- Two of these face each other across a turning filter wheel, and carry lamp light up to it and away from it without spilling.
- Datum: the face of the stand that each screws into. The wheel's face is 21 mm away and must not be touched.
- The stand has an M20 x 1 hole; the thinner of the two stands is 8 mm thick.
- One tube holds a collimating lens 15 mm across and 2.6 mm thick, the other a heat filter 15 mm across and 3 mm thick. Both are bonded in with silicone from the stand's side.
- The wheel's openings are 12 mm across.
- Hot air and radiation from a 75 W lamp; reflections must be kept down.
- 800 a year.

Lamp heat rules out a plastic tube, and the form is round throughout, so it is turned from 6061 and anodised black.

The tube stands 20 mm out from its stand. That leaves 1 mm to the wheel, little room for light to escape sideways. The outside is 24 mm, which gives a 2 mm shoulder round the M20 thread to set the tube square.

The threaded end is 6 mm long, so it stays inside even the 8 mm stand. A relief next to the shoulder lets it screw home.

One pocket serves both glasses: 15.1 mm wide and 3 mm deep, open at the threaded end. The filter fills it exactly and the lens lies 0.4 mm below the rim. Behind it the bore narrows to 13 mm, a 1 mm ledge for the glass, and still wider than the wheel's 12 mm opening.

The part in CadQuery (millimetres):

```python
"""Light tube."""

import cadquery as cq

TUBE_D = 24
SPIGOT = 6
TUBE_L = 20
LENS_D = 15
BORE = 13
TUBE_SEAT = 3


def lathe(points):
    """A body turned about z from (radius, z) points."""
    return cq.Workplane("XZ").polyline(points).close().revolve(360, (0, 0, 0), (0, 1, 0))


def spigot(seat):
    """The M20 x 1 end that all light tubes share, with its relief and lens seat, from the bore outward."""
    r = LENS_D / 2 + 0.05
    return [
        (BORE / 2, seat - SPIGOT),
        (r, seat - SPIGOT),
        (r, -SPIGOT),
        (9.4, -SPIGOT),
        (10, 0.6 - SPIGOT),
        (10, -2),
        (9.3, -2),
        (9.3, 0),
        (TUBE_D / 2, 0),
    ]


r = TUBE_D / 2
tube = lathe([*spigot(TUBE_SEAT), (r, TUBE_L - 0.5), (r - 0.5, TUBE_L), (BORE / 2, TUBE_L)])

result = tube
```
